In five places on a wafer pre-aligner a cover's M4 screw needs a thread close to a horizontal plate. Four are under the top plate and one is on the base plate. One design should serve all five, so we need 1,500 a year.

Measure from the cover's inner face and from the plate. The plate has one M3 thread at each place, 9 mm behind the cover's face. The cover's screw lies straight in front of it, 7.5 mm below the top plate or 10.5 mm above the base plate. The screw is 6 mm long and passes 1.2 mm of sheet first.

Under the top plate on the right, a circuit board's edge lies 23 mm below the plate; screw heads must stay clear of it too. The load is the cover screw's pull and a hand on the cover.

The two screw heights add up: 10.5 + 7.5 = 18 mm. A block 18 mm high therefore has its thread in the right place whether it stands on the base plate or hangs under the top plate.

I saw it from 15 mm square 6061 bar, drill and tap it in a jig, and anodise it. At 1,500 a year that needs nothing but the jig.

A 3.4 mm hole runs through its height, 9 mm behind the face. With two washers, 1.3 mm, and a 3 mm head the block takes 22.3 mm under the top plate, 0.7 mm less than the board allows. One screw is enough, because the block can turn on it until its face lies flat on the cover.

The M4 thread crosses that hole. The cover's screw reaches 6 - 1.2 = 4.8 mm in, nearly seven turns, and the hole's wall begins at 7.3 mm, so the two screws never meet.

The model, in OpenSCAD:

```openscad
// Cover block. Takes a cover's screw, under the top plate or on the base.
// Origin at the foot of the face that the cover lies on.

$fn = 96;
eps = 0.01;

CLEAR_3 = 3.4;
BASE_T = 10;
TOP_Z = 165;
TOP_T = 5;  // the covers hide its edge
UNDER_TOP = TOP_Z - TOP_T;
COVER_SCREW_Z = [20.5, 152.5];
OVER_BASE = COVER_SCREW_Z[0] - BASE_T;
UNDER_PLATE = UNDER_TOP - COVER_SCREW_Z[1];
ANGLE_FOOT = 15;
ANGLE_LEG = OVER_BASE + UNDER_PLATE;
ANGLE_HOLE = 9;

// Through hole along +z, open at both ends.
module bore(d, depth) {
    translate([0, 0, -eps])
        cylinder(d = d, h = depth + 2 * eps);
}

difference() {
    translate([-ANGLE_FOOT, -ANGLE_FOOT / 2, 0])
        cube([ANGLE_FOOT, ANGLE_FOOT, ANGLE_LEG]);

    translate([-ANGLE_HOLE, 0, 0])
        bore(CLEAR_3, ANGLE_LEG);

    translate([0, 0, OVER_BASE])
        rotate([0, -90, 0])
            bore(4, ANGLE_FOOT);
}
```
